- Closes the front of a shot cylinder, and guides and seals its piston rod.
- Datum: the front face of the cylinder's head, and the shot axis. The head is 240 mm square and has a 100 mm bore. Behind the face, the oil's way out opens into that bore from 56 to 94 mm and must stay free.
- The rod is 69.92 mm, chromed, and runs 420 mm at up to 5 m/s with the plunger hanging on its end.
- At rest, spanner flats on the rod begin 57 mm in front of the datum. They mustn't reach the wiper.
- Oil at 140 bar acts on the inner end.
- Outside there is heat, die spray and spat aluminium.
- Seals wear, so the part has to come off forward, with the cylinder left in place.
- 60 a year.

The rod should run on replaceable rings and never on the gland itself. I turn the gland from continuous-cast ductile iron and bore it to 70.5 mm, about 0.3 mm clear of the rod.

Two wear rings, 50 mm apart, carry the rod. The farther apart they stand, the less the overhanging plunger loads them. For that the gland reaches into the head with a spigot 40 mm long, which ends 16 mm before the oil's way out. An O-ring round the spigot seals it in the head.

The wiper is at the mouth and the seal behind it, ahead of both wear rings, so that the rings run in oil. The flange stands 56 mm proud, 1 mm short of the rod's flats.

Oil pushes the gland out with 4,006 mm² x 14 MPa = 56 kN. Six M12 screws on a 145 mm circle share that, 9.3 kN each. Their heads are sunk 30 mm into the 180 mm flange, and they come out from the front.

The part in OpenSCAD (millimetres):

```openscad
// Shot gland. z = 0 is the flange's front face, and z runs back along the shot axis; the front face of the cylinder's head is z = 56.

$fn = 180;
eps = 0.01;

PLAY = 0.08;  // running fits, off the shaft
CLEAR = 13.5;  // M12, ISO 273
COUNTERBORE = 20;
// ISO 7425 housings: step in diameter, width; distance from the rod's mouth
SEAL_RISE = 15.5;
SEAL_W = 6.3;
SEAL_AT = 15;
// ISO 6195-A: the groove; the lip stands in a mouth that is so much over the rod
WIPER_RISE = 8;
WIPER_W = 5;
WIPER_AT = 2;
WIPER_MOUTH = 5.5;
WEAR_W = 9.7;
WEAR_T = 2.5;
WEAR_GAP = 0.5;
CORD_DEPTH = 2.8;
CORD_W = 4.8;
GLAND_X = 1000;
HEAD_X = 1056;
SHOT_ROD = 70;
GLAND_D = 100;
GLAND_SPIGOT = 40;
GLAND_SEAT = 30;
GLAND_SCREWS = [for (k = [0:5]) 145 / 2 * [cos(120 + 60 * k), sin(120 + 60 * k)]];
GLAND_WEAR_RINGS = [30, 80];

length = HEAD_X - GLAND_X;

module hole(d, a, b) {
    translate([0, 0, a]) cylinder(d = d, h = b - a);
}

// Flange and spigot, with both ends chamfered.
module shaft(d, spigot_d, bore, edge) {
    end = length + GLAND_SPIGOT;
    rotate_extrude()
        polygon([
            [bore / 2, 0],
            [d / 2 - edge, 0],
            [d / 2, edge],
            [d / 2, length],
            [spigot_d / 2, length],
            [spigot_d / 2, end - edge],
            [spigot_d / 2 - edge, end],
            [bore / 2, end]
        ]);
}

// Counterbored holes for cap screws whose heads bear at seat.
module sunk_holes(seat, end, places) {
    for (p = places)
        translate(p) {
            hole(COUNTERBORE, -eps, seat);
            hole(CLEAR, seat - eps, end + eps);
        }
}

module wiper_housing(d) {
    hole(d + WIPER_MOUTH, -eps, WIPER_AT + eps);
    hole(d + WIPER_RISE, WIPER_AT, WIPER_AT + WIPER_W);
}

// Housings of the wiper, the seal and any wear rings in a rod's bore.
module rod_grooves(d, rings = []) {
    hole(d + SEAL_RISE, SEAL_AT, SEAL_AT + SEAL_W);
    wiper_housing(d);
    for (ring = rings)
        hole(d + 2 * WEAR_T, ring, ring + WEAR_W);
}

module spigot_groove(d, middle) {
    translate([0, 0, middle - CORD_W / 2])
        linear_extrude(CORD_W)
            difference() {
                circle(d = d + 1);
                circle(d = d - 2 * CORD_DEPTH);
            }
}

difference() {
    shaft(180, GLAND_D - PLAY, bore = SHOT_ROD + WEAR_GAP, edge = 3);
    sunk_holes(GLAND_SEAT, length, GLAND_SCREWS);
    rod_grooves(SHOT_ROD, rings = GLAND_WEAR_RINGS);
    spigot_groove(GLAND_D, length + GLAND_SPIGOT / 2);
}
```
